- The upper plate of a delivery robot's cabin frame. The door's shaft and link turn in it; motor, lock and electronics stand on it.
- Datum: robot's centre; x left, y rear; underside 799 mm above the ground.
- Uprights: M6 ends at (±148, −10) and (±148, 130).
- Door shaft at (−153, −120) and link pivot at (−85, −92), both in flanged bushes 10 mm outside, their sleeves 4.5 deep. Up to about 140 N sideways on the shaft.
- Lock: a 9 mm square bolt drops through at (73, −121).
- The link's tail must be stopped by a 12 mm spacer with an M6 screw at (−52, −72), below.
- Side shells: inside at x ±185, with rounded corners; M4 lugs at (±172, −3) and (±172, 105).
- Top cover: M4 posts at (±80, −65) and (±80, 25).
- Cables pass at both rear sides and at the front left.
- Screwed on from above, M4: motor bracket at (−107, −130) and (−107, −88); lock at (54, −119) and (92, −123); key release at (−160, 26) and (−160, 64); fascia at (±90, −160); screen's computer at (±66, 60) and (±66, 120).
- M3: circuit board's standoffs at (±60, −57) and (±60, −3); door sensors at (−137, −86) and (−169, −86). The door's sprung contacts hang below, on M3 screws that pass through from above at (122, −131) and (138, −131).
- 2,000 pieces a year; light.

Shaft, link pivot, lock and end stop must keep their distances, or the door binds or the bolt misses the link. All four therefore sit in one plate, cut in one setting. Aluminium of 6 mm holds the full 4.5 mm of each bush's sleeve and gives M4 eight turns, so the units on top need no nuts below, where the door moves.

It is laser cut, drilled and tapped. The two bush seats are reamed to 10 mm, since a cut edge is too rough for a press fit. The lock's hole is 14 mm round: a 9 mm square measures 12.7 mm across its corners.

The plate is 360 mm wide, 5 mm inside each shell at the middle of its sides and about 2 mm beside the front corners, and extends from y −168 to 146. Corners of 55 mm keep it inside the rounded cabin. Uprights and posts get clearance holes, because their threads are in the bars. Three 20 mm holes take cable grommets.

CAD program (FreeCAD, mm):

```python
"""Head plate."""

import math
import FreeCAD as App
import Part
from FreeCAD import Vector

LID_POSTS = [(x, y) for x in (-80, 80) for y in (-65, 25)]
CLEAR = {3: 3.4, 4: 4.5, 5: 5.5, 6: 6.6}  # clearance holes, ISO 273 medium
GROMMET_HOLE = 20
PIVOT_BUSH = (8, 10, 5.5, 15)
BOARD_EDGE = 5
CABIN_T = 6  # its floor and head plate
UPRIGHT_X = 148
UPRIGHT_Y = (-10, 130)
HEAD_Z, HEAD = 799, (180, -168, 146, 55)  # the head plate: underside; half width, front, rear, corner
HEAD_LUGS = [(172, -3), (172, 105)]
HEAD_LEADS = [(-147, 100), (147, 100), (130, -85)]
FASCIA_SCREWS = [(-90, -160), (90, -160)]
CABIN_AT, CABIN_BOARD = (0, -30), (130, 64)
TABLET_AT = (0, 90)
TABLET_HOLES = (66, 30)
DOOR_SWING = 120
CRANK_AT, LEAF_AT, LINK_STEP = Vector(-153, -120, 0), Vector(40, -140, 0), Vector(68, 28, 0)  # pivots of the parallelogram
FOLLOWER_AT = CRANK_AT + LINK_STEP
LINK_ANGLE = math.degrees(math.atan2((LEAF_AT - CRANK_AT).y, (LEAF_AT - CRANK_AT).x))
FOLLOWER_W = 16
OVERRUN = 1
SPACER_R = 36
SPACER_D = 12
LOCK_R = 160
LOCK_EARS = 19
LOCK_HOLE = 14
BOLT = 9
BOLT_PLAY = 0.5
RELEASE_AT = (-160, 45)
RELEASE_EARS = 19
PADS_AT, DOOR_CONTACT, DOOR_CONTACT_HOLES, CONTACT_PIN = (130, -146), (26, 12, 8), 8, 3  # sprung contacts feed the shut door, so that no lead has to move
PINS_AT = (PADS_AT[0], PADS_AT[1] + DOOR_CONTACT[1] + CONTACT_PIN)
DOOR_EYES, DOOR_EYE_R = (65, 115), 38  # directions of the two sensors; radius of their screws, about which each is set
MOTOR_FEET = [(-107, -130), (-107, -88)]


def polar(r, degrees):
    return Vector(r * math.cos(math.radians(degrees)), r * math.sin(math.radians(degrees)), 0)


def field(sizes, z, thickness):
    """A plate on a rounded rectangle (half width, bottom, top, corner)."""
    half, low, high, corner = sizes
    box = Part.makeBox(2 * half, high - low, thickness, Vector(-half, low, z))
    return box.makeFillet(corner, [e for e in box.Edges if e.BoundBox.ZLength > thickness / 2])


def pair(x, y):
    return [(-x, y), (x, y)]


def four(x, y, at=(0, 0)):
    return [(at[0] + u, at[1] + v) for v in (-y, y) for u in (-x, x)]


def flat(point):
    return (point.x, point.y)


def holes(d, points):
    """Cylinders for round holes through the plate."""
    return [Part.makeCylinder(d / 2, CABIN_T + 2, Vector(x, y, HEAD_Z - 1)) for x, y in points]


def board_holes(at, size):
    return four(size[0] / 2 - BOARD_EDGE, size[1] / 2 - BOARD_EDGE, at)


def ears(at, reach):
    return [(at[0] - reach, at[1]), (at[0] + reach, at[1])]


RELEASE_SCREWS = [(RELEASE_AT[0], RELEASE_AT[1] + side * RELEASE_EARS) for side in (-1, 1)]
UPRIGHTS = [at for y in UPRIGHT_Y for at in pair(UPRIGHT_X, y)]
STOPPED = LINK_ANGLE - DOOR_SWING - OVERRUN
DOOR_STOP_AT = flat(FOLLOWER_AT + polar(-SPACER_R, STOPPED) + polar((FOLLOWER_W + SPACER_D) / 2, STOPPED + 90))
LOCK_AT = flat(FOLLOWER_AT + polar(LOCK_R, LINK_ANGLE) + polar((FOLLOWER_W + BOLT) / 2 + BOLT_PLAY, LINK_ANGLE - 90))
LOCK_SCREWS = [flat(Vector(*LOCK_AT, 0) + polar(side * LOCK_EARS, LINK_ANGLE)) for side in (-1, 1)]
DOOR_EYE_SCREWS = [flat(CRANK_AT + polar(DOOR_EYE_R, angle)) for angle in DOOR_EYES]


def both_sides(points):
    return [at for x, y in points for at in pair(x, y)]


plate = field(HEAD, HEAD_Z, CABIN_T)

cutters = holes(GROMMET_HOLE, HEAD_LEADS)
cutters += holes(CLEAR[6], UPRIGHTS)
cutters += holes(CLEAR[4], LID_POSTS)
cutters += holes(PIVOT_BUSH[1], [flat(CRANK_AT), flat(FOLLOWER_AT)])  # reamed for the bushes
cutters += holes(LOCK_HOLE, [LOCK_AT])
cutters += holes(CLEAR[3], ears(PINS_AT, DOOR_CONTACT_HOLES))
cutters += holes(4, both_sides(HEAD_LUGS) + FASCIA_SCREWS + MOTOR_FEET + LOCK_SCREWS + RELEASE_SCREWS + four(*TABLET_HOLES, TABLET_AT))  # tapped M4
cutters += holes(3, board_holes(CABIN_AT, CABIN_BOARD) + DOOR_EYE_SCREWS)  # tapped M3
cutters += holes(6, [DOOR_STOP_AT])  # tapped M6

result = plate.cut(cutters)
Part.show(result)
```
